The right rail of a 38.2 kN generator skid, 3.77 m long, needs an upright web that also closes one side of a leak-tight bund above a floor at 228 mm. From mid-length and the ground, it stands on a 6 mm runner; 6 mm nose straps turn up at 45° from 1,830 mm and stand upright at 1,925 mm; 4 mm end plates cover its ends from 1,881 mm outward, above 275 mm; and a channel closes on it between 275 and 400 mm. Fork tunnels 220 mm wide, with tops at 101 mm and outer corners of 8 mm radius, cross it at -370 and 540 mm, 32 mm drain sockets pass at -325 and -510 mm, 254 mm up, a towing shackle hooks in near each end, and the crane's 19.1 kN enters between 0 and 375 mm; 200 are made a year.

The web carries the skid's bending and holds back spilled liquid, so it is a single S235 plate, 5 mm thick and laser-cut, with no joint along its 3,838 mm.

The fork tunnels enter from below through notches with 8 mm corners, which leave 298 mm of depth above them. With the weight taken as evenly spread, the bending at the forward notch is 19.1 kN / 3.77 m x 1.626² / 2 = 6.7 kN m. The web alone has 5 x 298² / 6 = 74,000 mm³ there, so it sees about 90 MPa.

Notches of the tunnels' own size, 220 mm wide with tops at 101 mm, would have no room for them: a folded tunnel can easily come out half a millimetre over. So the notches are 222 mm wide with tops at 102 mm, which leaves 1 mm at each side and on top for the weld to fill.

The socket holes are 32.2 mm, a close fit for tight welds. The one over the forward tunnel lies within 3 mm of mid-depth, where bending stress is least. Above 275 mm the ends step back to 1,881 mm, so that the end plates cover them; below that, the edge follows the nose straps. The towing holes are 55 mm wide, 50 mm above the ground.

The model, in FreeCAD:

```python
"""Right web."""

import math
import FreeCAD as App
import Part
from FreeCAD import Vector

HALF_L = 1885
SKID_H = 400
WEB_T = 5
RUNNER_T = 6
SKID_T = 4
CAP_H = 125
NOSE = 40
NOSE_RISE = 95
NOSE_R = 12
TOW_Y, TOW_Z, TOW_D = 1800, 50, 55
FORK_W = 220
FORK_H = 95
FORK_PITCH = 910
FORK_GAP = 1  # at each side of a fork tunnel and on top, for the weld to fill
SOCKET_D = 32
OIL_DRAIN_Y = -325
WATER_DRAIN_Y = -510
OUTLET_Z = 254
TANK_Z = RUNNER_T + FORK_H
POST_Y = 85
sockets = [(OIL_DRAIN_Y, OUTLET_Z), (WATER_DRAIN_Y, OUTLET_Z)]

tip, cap_z = HALF_L + NOSE - RUNNER_T, SKID_H - CAP_H
mitre = RUNNER_T * math.tan(math.radians(22.5))
end = [(HALF_L + NOSE - NOSE_RISE - mitre, RUNNER_T), (tip, NOSE_RISE + mitre), (tip, cap_z), (HALF_L - SKID_T, cap_z), (HALF_L - SKID_T, SKID_H)]


def cross_edges(shape, z_min, z_max):
    """Edges that run through the thickness, between two heights."""
    return [e for e in shape.Edges
            if abs(e.CenterOfMass.x) < 1e-6 and z_min < e.CenterOfMass.z < z_max]


def bore(y, z, radius):
    return Part.makeCylinder(radius, 2 * WEB_T, Vector(-WEB_T, y, z), Vector(1, 0, 0))


outline = end + [(-y, z) for y, z in end[::-1]]
points = [Vector(-WEB_T / 2, y, z) for y, z in outline]
web = Part.Face(Part.makePolygon(points + points[:1])).extrude(Vector(WEB_T, 0, 0))
web = web.makeFillet(NOSE_R, cross_edges(web, 0, cap_z / 2))

cuts = [bore(y, TOW_Z, TOW_D / 2) for y in (-TOW_Y, TOW_Y)]
for y in (POST_Y - FORK_PITCH / 2, POST_Y + FORK_PITCH / 2):
    fork = Part.makeBox(2 * WEB_T, FORK_W + 2 * FORK_GAP, TANK_Z + FORK_GAP, Vector(-WEB_T, y - FORK_W / 2 - FORK_GAP, 0))
    cuts.append(fork.makeFillet(2 * SKID_T, cross_edges(fork, TANK_Z / 2, TANK_Z + 2 * FORK_GAP)))
cuts += [bore(y, z, SOCKET_D / 2 + 0.1) for y, z in sockets]

result = web.cut(cuts)
Part.show(result)
```
